- Right end of a flail mower's cutting head, 150 a year. Positions are (y rearward, z up).
- Closes a 4 mm skin, outer corners (−10, 268), (−10, 308), (108, 308), (229, 416), (365, 416), (484, 300), (484, 140), and a 40 × 80 mm tube centred on (504, 243).
- Rotor bearing housing inside at (272, 222), four M10 on a 96 mm circle; the shaft ends within it.
- M12: shoe (118, 146), (368, 122); roller (420, 135), and 98 mm from there at 1°, 15° and 29°. M8: flap rod (11.5, 286).
- A 25 mm bar passes through at (82.4, 201.8) and is welded.
- A parking leg turns about (118, 146); its 10 mm latch pin enters at (134, 204) and (166, 110).
- A crane hook needs a hold near y 280, for 144 kg.
- A stump puts 6.5 kN on the shoe.

The shaft ends inside its housing, so this plate has no opening at the rotor: it shuts the bearing off from grass and dirt. Only the four bolt holes are cut there.

It is laser-cut from 6 mm S355. With the shoe stopped by a stump, its front bolt, which has the closer hole, can take the whole push before the rear one bears; that is 90 MPa on the hole's edge, a quarter of the steel's yield strength. Along the front and the top the outline follows the skin 6 to 9 mm outside it, which gives the fillet weld a ledge; down the rear slope this grows to 21 mm, as the rear corner reaches far enough to close the tube.

For the hook, the upper edge rises to a point over a 26 mm eye at (279, 438). At least 12 mm of metal remains beside the eye; with the whole head on it, that strip sees under 10 MPa.

The latch holes are 10.5 mm, half a millimetre over the pin, so that it snaps in easily with mud about, provided that the leg's pivot sits true. The leg turns on the shoe's front bolt, which could sit 0.75 mm off centre in a plain 13.5 mm hole, while the pin has only 0.25 mm to each side and could then miss. So the hole at (118, 146) is 12.3 mm, which leaves the bolt 0.15 mm. The leg's bush can sit another 0.15 mm off on the bolt; the leg's 0.25 mm of play on that bush and the pin's 0.25 mm take up these 0.3 mm. The bar's hole has 0.4 mm of play for welding. Edges are broken on both faces, as people grip them.

The part in FreeCAD (millimetres):

```python
"""Idle side plate. The solid's origin is the rotor's axis, (272, 222), at half the plate's thickness."""

import math
import FreeCAD as App
import Part
from FreeCAD import Vector

CLEAR = {3: 3.4, 6: 6.6, 8: 9, 10: 11, 12: 13.5, 16: 16.5, 20: 20.5}
WELD_GAP = 0.4  # round a tube or stub in its plate
LOCK_D = 10
ROTOR = (272, 222)
SIDE_T = 6
SIDE_BELOW = [(542, 190, 30), (528, 86, 20), (135, 92, 30), (75, 137, 20), (-20, 265, 25), (-16, 315, 22), (102, 315, 20)]
IDLE_ABOVE = [(224, 424, 30), (281, 478, 20), (322, 423, 20), (368, 423, 20), (532, 288, 20)]  # its rear corner closes the cross tube
LIFTING_EYE, LIFTING_EYE_D = (279, 438), 26
FLAP_ROD = (11.5, 286)
FLAP_T = 3
FLAP_SWING, FLAP_STOP_D, FLAP_STOP_DOWN = 38, 25, 110
SHOE_BOLTS = [(118, 146), (368, 122)]
LEG_PIVOT_D = 12.3  # close on the shoe's front M12 bolt, so that the leg's latch pin meets its holes
LEG_SWING = 112
LEG_LATCH = (60, -37)
HANGER_PIVOT = (420, 135)
HANGER_REACH = 98
HANGER_ANGLE = 15
HANGER_STEPS = (-14, 0, 14)
HOUSING_CIRCLE = 96


def side(spot):
    """The point at (y, z) along the machine, on the plate's low face."""
    return Vector(-SIDE_T / 2, spot[0] - ROTOR[0], spot[1] - ROTOR[1])


def polar(middle, radius, degrees):
    return middle[0] + radius * math.cos(math.radians(degrees)), middle[1] + radius * math.sin(math.radians(degrees))


def bolt_circle(middle, diameter, start=45):
    return [polar(middle, diameter / 2, start + 90 * k) for k in range(4)]


def corner_face(corners):
    """A polygon whose corners are rounded by their third figure."""
    points, runs = [side(c) for c in corners], []
    for k, corner in enumerate(corners):
        here, size = points[k], corner[2]
        back, on = (points[k - 1] - here).normalize(), (points[(k + 1) % len(points)] - here).normalize()
        half = back.getAngle(on) / 2
        reach = size / math.tan(half)
        crown = here + (back + on).normalize() * (size / math.sin(half) - size)
        runs.append((here + back * reach, crown, here + on * reach))
    edges = []
    for (start, crown, end), following in zip(runs, runs[1:] + runs[:1]):
        edges.append(Part.Arc(start, crown, end).toShape())
        edges.append(Part.LineSegment(end, following[0]).toShape())
    return Part.Face(Part.Wire(edges))


def holes(diameter, spots):
    return [Part.makeCylinder(diameter / 2, SIDE_T, side(spot), Vector(1, 0, 0)) for spot in spots]


FLAP_STOP = polar(polar(FLAP_ROD, FLAP_STOP_DOWN, FLAP_SWING - 90), FLAP_T + FLAP_STOP_D / 2 - FLAP_ROD[0], FLAP_SWING)
LEG_PIVOT = SHOE_BOLTS[0]
LATCH_SPOTS = [polar(LEG_PIVOT, LEG_LATCH[0], LEG_LATCH[1] + turn) for turn in (LEG_SWING, 0)]  # stowed and down


def side_plate_holes():
    return (
        holes(CLEAR[10], bolt_circle(ROTOR, HOUSING_CIRCLE))
        + holes(CLEAR[8], [FLAP_ROD])
        + holes(LEG_PIVOT_D, [LEG_PIVOT])
        + holes(CLEAR[12], [*SHOE_BOLTS[1:], HANGER_PIVOT, *(polar(HANGER_PIVOT, HANGER_REACH, HANGER_ANGLE + step) for step in HANGER_STEPS)])
    )


part = corner_face(SIDE_BELOW + IDLE_ABOVE).extrude(Vector(SIDE_T, 0, 0))
part = part.cut(
    side_plate_holes()
    + holes(LIFTING_EYE_D, [LIFTING_EYE])
    + holes(FLAP_STOP_D + WELD_GAP, [FLAP_STOP])
    + holes(LOCK_D + 0.5, LATCH_SPOTS)
)

result = part
Part.show(result)
```
